Design the rotor of a small water jet that pushes a rescue float.

- Duct: 71 mm bore. Fixed hubs of 30 mm diameter stand ahead and behind, 30 mm apart.
- Shaft: 7.98 mm in diameter. It ends 24 mm behind the front hub and has a right-hand M4 thread in its end.
- A cross pin, 3 mm in diameter and 16 long, sits 6 mm behind the front hub.
- The motor can turn either way: 5,500 rpm, 1.5 N m rated, 1.7 N m peak.
- Flow wanted: about 7.7 l/s, with about 85 N of thrust forward.
- Run-out and play of the neighbours, with the blades' own scatter, may use 0.4 mm at the tips.
- Sand and weed pass through. It must come off with one screw.
- 150 a year.

Twisted blades would need a costly mould, so at 150 a year the impeller is printed in PA12 powder. The bore is then reamed to 8.02 mm in a jig that centres it by the blade tips. The diameter is 70 mm: 0.5 mm of tip gap covers the 0.4 mm of scatter.

Three blades with 50 mm pitch would displace 14 l/s at 5,500 rpm without slip, so 7.7 l/s is about half. Each wraps 100 degrees, which leaves gaps between them for grit. At the hub, where they bend most, they swell from 2 to nearly 5 mm along the axis; the tips are 1.6 to 1.8 mm.

The pin lies in a slot across the hub's front. At 1.7 N m each end presses with 142 N on about 12 mm², 12 MPa. Thrust bears on the same pin.

The impeller is left-handed, so drag tightens the right-hand screw. The 26 mm hub leaves 2 mm at each end and has a recess for the screw's washer.

CAD program (CadQuery, mm):

```python
"""Impeller. z runs aft from the front of its hub, 2 mm behind the fixed front hub.

SHAFT_END, IMPELLER_AT and DRIVE_PIN_AT are places along the shaft, on a scale where the fixed front hub ends at 124.
"""

import math
import cadquery as cq

HUB_R = 15
SHAFT_END = 148
IMPELLER_AT, IMPELLER_L, IMPELLER_R, IMPELLER_BORE = 126, 26, 35, 8.02
BLADES, BLADE_PITCH, BLADE_WRAP, BLADE_FROM, BLADE_T, BLADE_EDGE, BLADE_TIP = 3, 50, 100, 9, 5, 2, 1.6  # left-handed: drag tightens its screw
DRIVE_PIN_D = 3
DRIVE_PIN_L = 16
DRIVE_PIN_AT = 130
sin = lambda degrees: math.sin(math.radians(degrees))


def turned(outline):
    """A body of revolution about z, from its (radius, z) outline."""
    return cq.Workplane("XZ").polyline(outline).close().revolve(360, (0, 0), (0, 1))


WASHER_SEAT = SHAFT_END - IMPELLER_AT  # the washer seats on the shaft; the thrust bears on the drive pin

sections = []
for step in range(9):
    wrap, fat = BLADE_WRAP * step / 8, BLADE_EDGE + (BLADE_T - BLADE_EDGE) * sin(180 * step / 8)
    z = BLADE_FROM + BLADE_PITCH * wrap / 360
    section = cq.Workplane("XZ").polyline([
        (HUB_R - 1, z - fat / 2), (IMPELLER_R + 1, z - BLADE_TIP / 2), (IMPELLER_R + 1, z + BLADE_TIP / 2),
        (HUB_R - 1, z + fat / 2)]).close()
    sections.append(section.val().rotate(cq.Vector(0, 0, 0), cq.Vector(0, 0, 1), -wrap))
blade = cq.Workplane(obj=cq.Solid.makeLoft(sections)).intersect(cq.Workplane("XY").circle(IMPELLER_R).extrude(IMPELLER_L))

impeller = cq.Workplane("XY").circle(HUB_R).extrude(IMPELLER_L)
for i in range(BLADES):
    impeller = impeller.union(blade.rotate((0, 0, 0), (0, 0, 1), 360 / BLADES * i))
impeller = impeller.cut(turned([(0, 0), (IMPELLER_BORE / 2 + 0.5, 0), (IMPELLER_BORE / 2, 0.5), (IMPELLER_BORE / 2, WASHER_SEAT),
                                (6.5, WASHER_SEAT), (6.5, IMPELLER_L), (0, IMPELLER_L)]))
impeller = impeller.cut(cq.Workplane("XY").box(DRIVE_PIN_L + 1, DRIVE_PIN_D + 0.4, DRIVE_PIN_AT + DRIVE_PIN_D / 2 - IMPELLER_AT,
                                               centered=(True, True, False)))

result = impeller
```
